A gear wheel in a servo's reduction must turn round a fixed hood that carries its own pin. Datum: its axis, and the underside of its teeth.

- Driven 4:1 by a steel pinion with 12 teeth, module 0.3, 20°, shift +0.4, at 9.0 mm centres. The pinion's full teeth run from z −0.4 to 1.4.
- The fixed hood reaches 4.1 mm from the axis up to z 1.1. Above it a boss of 2.75 mm radius, with its bush, ends at z 3.7.
- It carries and drives a 10-tooth, module 0.4 pinion. That pinion's stub teeth, 4.3 mm over the tips and 3.3 mm at the roots, stand from z 3.7 to a shoulder at 5.3.
- Another pinion, 6.9 mm across, turns at 9.0 mm centres above z 1.6.
- Other wheels pass at z −0.4 and z 5.7.
- Up to 0.2 N m, both ways, greased; no adhesive. 20,000 a year.

The teeth must sit low and the drive high, with a fixed hood between, so the wheel is a cup. Its 8.6 mm bore clears the hood by 0.2 mm. Its 10.2 mm outside clears the neighbouring pinion by 0.45 mm, which leaves a 0.8 mm wall.

A thin wall and loaded teeth call for steel: 16MnCr5, turned, broached and hobbed, then case-hardened at the teeth.

The rim has 48 teeth with −0.4 shift, to match the pinion at standard centres. The face is 1.2 mm, which ends below the neighbouring pinion.

The 1.5 mm top has a toothed hole for the stub teeth. It is 0.01 mm tight on each flank and clear at the roots, so torque passes tooth to tooth without glue and the pinion's bore is hardly squeezed. The top ends at 5.3 mm, against the pinion's shoulder.

The part in build123d (millimetres):

```python
"""Second wheel."""

from collections import namedtuple
from functools import cache
from math import acos, cos, degrees, pi, radians, sin, tan
from build123d import *

LEAD_IN = 0.3
Gear = namedtuple("Gear", "module teeth shift pressure_angle backlash", defaults=(20, 0.02))
SHIFT = 0.4
SECOND_WHEEL = Gear(0.3, 48, -SHIFT, backlash=0.03)
SECOND_PINION = Gear(0.4, 10, SHIFT)


def pitch_r(gear):
    return gear.module * gear.teeth / 2


def tip_r(gear):
    return pitch_r(gear) + gear.module * (1 + gear.shift)


def root_r(gear):
    return tip_r(gear) - 2.25 * gear.module


TOOTH_PRESS, SEAT_PRESS = 0.01, 0.012  # a wheel's hole is tight by so much on each flank of its pinion, and across the turned seat
ROOT_RELIEF = 0.25  # in modules: it stays clear of the root fillets
SECOND_FACE = 1.2
SECOND_SEAT_D = 4.3
CUP_D, CUP_BORE, CUP_DEPTH, CUP_TOP = 10.2, 8.6, 3.8, 1.5
UP = (Align.CENTER, Align.CENTER, Align.MIN)


def polar(r, angle):
    return r * cos(radians(angle)), r * sin(radians(angle))


def at_level(sketch, z):
    return Pos(0, 0, z) * sketch


def half_tooth(gear, r):
    """Half the angle that a tooth covers at radius r; flanks are radial under the base circle."""
    alpha = radians(gear.pressure_angle)
    base = pitch_r(gear) * cos(alpha)
    thickness = gear.module * (pi / 2 + 2 * gear.shift * tan(alpha)) - gear.backlash
    roll = acos(base / max(r, base))
    return degrees(thickness / (2 * pitch_r(gear)) + tan(alpha) - alpha - tan(roll) + roll)


@cache
def teeth(gear, grow=0, relief=0):
    """Involute outline with a tooth on +X, grown all round by grow, and at its roots by relief more."""
    top, root, step = tip_r(gear) + grow, root_r(gear) + grow + relief, 360 / gear.teeth
    base = pitch_r(gear) * cos(radians(gear.pressure_angle))
    foot = base if base > root + 0.05 else root

    def flank(r, side, turn=0):
        return polar(r, turn + side * (half_tooth(gear, r) + degrees(grow / r)))

    with BuildLine() as tooth:
        for side in (-1, 1):
            if foot > root:
                Line(flank(root, side), flank(foot, side))
            ThreePointArc(*(flank(r, side) for r in (foot, (foot + top) / 2, top)))
        ThreePointArc(flank(top, -1), (top, 0), flank(top, 1))
        ThreePointArc(flank(root, 1), polar(root, step / 2), flank(root, -1, step))
    plan = Face(Wire([edge.rotate(Axis.Z, k * step) for k in range(gear.teeth) for edge in tooth.edges()]))
    return plan if plan.normal_at().Z > 0 else -plan


def seat(pinion, seat_d):
    """The toothed hole of a wheel. It centres on the tips of the stub teeth and drives by their flanks; the pinion's bore closes by 0.006 at most."""
    with BuildSketch() as plan:
        add(teeth(pinion, -TOOTH_PRESS, TOOTH_PRESS + ROOT_RELIEF * pinion.module))
        Circle((seat_d - SEAT_PRESS) / 2, mode=Mode.INTERSECT)
    return plan.sketch


with BuildPart() as wheel:
    Cylinder(CUP_D / 2, CUP_DEPTH + CUP_TOP, align=UP)
    chamfer(wheel.edges().sort_by(Axis.Z)[-1], LEAD_IN)
    extrude(teeth(SECOND_WHEEL), SECOND_FACE)
    Cylinder(CUP_BORE / 2, CUP_DEPTH, align=UP, mode=Mode.SUBTRACT)
    extrude(at_level(seat(SECOND_PINION, SECOND_SEAT_D), CUP_DEPTH), CUP_TOP, mode=Mode.SUBTRACT)

result = wheel.part
```
